- Holds the front bearing of a servo motor endwise in an aluminium shield and centres the brake body behind it.
- Datum: the rear face of the shield's hub, rearward positive.
- Bearing: outer ring 85 mm outside and 72.2 inside, with 0.7 mm chamfers and a seal out to 73.4. Its rear face is at -2, in a bore of 84.97.
- The hub has four M5 threads, 13 deep, on a 101 mm circle.
- Brake body: its recess, 116.08 across, reaches from 0 to 7 and must be centred on the bearing's bore. Nothing may stand out into the brake.
- A 52 mm shaft turns inside.
- Load: 650 N rearward. The shield warms and loosens its grip on the ring, which must not creep.
- 3,000 a year.

The plate has to press on the ring and never bottom on the hub. Its nose is 2.6 mm long and the ring lies 2 mm deep, so at nominal size 0.6 mm stays open under the plate and the screws' whole force reaches the bearing. A 2.2 mm nose would leave only 0.2 mm, which isn't enough: the bearing may be 0.12 mm narrow, and ISO 2768-m lets the 21 mm deep seat vary by 0.2 and the nose by 0.1, so the plate could bottom with the ring still 0.22 mm loose. The nose's length is also held to ±0.05, and the shield's designer is asked to hold the seat's depth to ±0.05 too. At least 0.38 mm then stays open, which also leaves room for the plate to dish as the screws pull, and the plate still ends 0.4 mm short of the recess's floor. The clamping is meant to stop the ring from creeping when the aluminium lets go, which a hot test must confirm.

The nose is 84.9 mm across and centres itself in the bearing's bore. The 116 mm rim, turned with it, then centres the brake with 0.08 mm of play, which with the nose's own 0.07 makes 0.15 mm between the brake and the bearing's bore. That is at nominal size: ISO 2768-m would let both diameters vary by 0.3, and an oversize nose or rim wouldn't go in. Each is therefore held to ±0.03, zinc included. With 0.01 for the bearing's bore, the play is then at most 0.15 + 0.03 + 0.03 + 0.01 = 0.22 mm, plus what the brake's recess varies. The 76 mm bore clears the bearing's seal and leaves about 3.8 mm of ring to press on.

Countersunk M5 screws finish flush in the 6 mm plate, which ends 0.4 mm short of the recess's floor. Each carries only 163 N of the thrust. C45 turned from a tube slug keeps waste low, and zinc protects it. The model below is at nominal size and names the plate's tolerances in a comment.

CAD program (FreeCAD, mm):

```python
"""Keeper plate. z = 0 is its underside, 0.6 mm behind the hub's rear face; z points rearward."""

import math
import FreeCAD as App
import Part
from FreeCAD import Vector

LEAD_IN = 0.5
CLEAR = {3: 3.4, 4: 4.5, 5: 5.5, 6: 6.6, 8: 9}
QUARTERS = (0, 90, 180, 270)
# The nose's length is held to ±0.05, its diameter and the rim's to ±0.03, zinc included
KEEPER_D, KEEPER_T, KEEPER_BORE, KEEPER_NOSE_D, KEEPER_NOSE = 116, 6, 76, 84.9, 2.6
KEEPER_CIRCLE = 101
KEEPER_THREAD = 5
KEEPER_SINK_D = 11.2


def polar(radius, degrees):
    return radius * math.cos(math.radians(degrees)), radius * math.sin(math.radians(degrees))


def ring_of(diameter, angles):
    return [polar(diameter / 2, a) for a in angles]


nose = KEEPER_NOSE_D / 2
rim = KEEPER_D / 2
keeper = Part.makeCylinder(rim, KEEPER_T - LEAD_IN).multiFuse([
    Part.makeCone(rim, rim - LEAD_IN, LEAD_IN, Vector(0, 0, KEEPER_T - LEAD_IN)),
    Part.makeCylinder(nose, KEEPER_NOSE - LEAD_IN, Vector(0, 0, LEAD_IN - KEEPER_NOSE)),
    Part.makeCone(nose - LEAD_IN, nose, LEAD_IN, Vector(0, 0, -KEEPER_NOSE)),
]).removeSplitter()
keeper = keeper.cut(Part.makeCylinder(KEEPER_BORE / 2, KEEPER_NOSE + KEEPER_T + 2, Vector(0, 0, -KEEPER_NOSE - 1)))

sink = KEEPER_SINK_D / 2  # also the depth of the 90 degree cone to its tip
for x, y in ring_of(KEEPER_CIRCLE, QUARTERS):
    keeper = keeper.cut(Part.makeCylinder(CLEAR[KEEPER_THREAD] / 2, KEEPER_T + 2, Vector(x, y, -1)))
    keeper = keeper.cut(Part.makeCone(0, sink, sink, Vector(x, y, KEEPER_T - sink)))

result = keeper.removeSplitter()
Part.show(result)
```
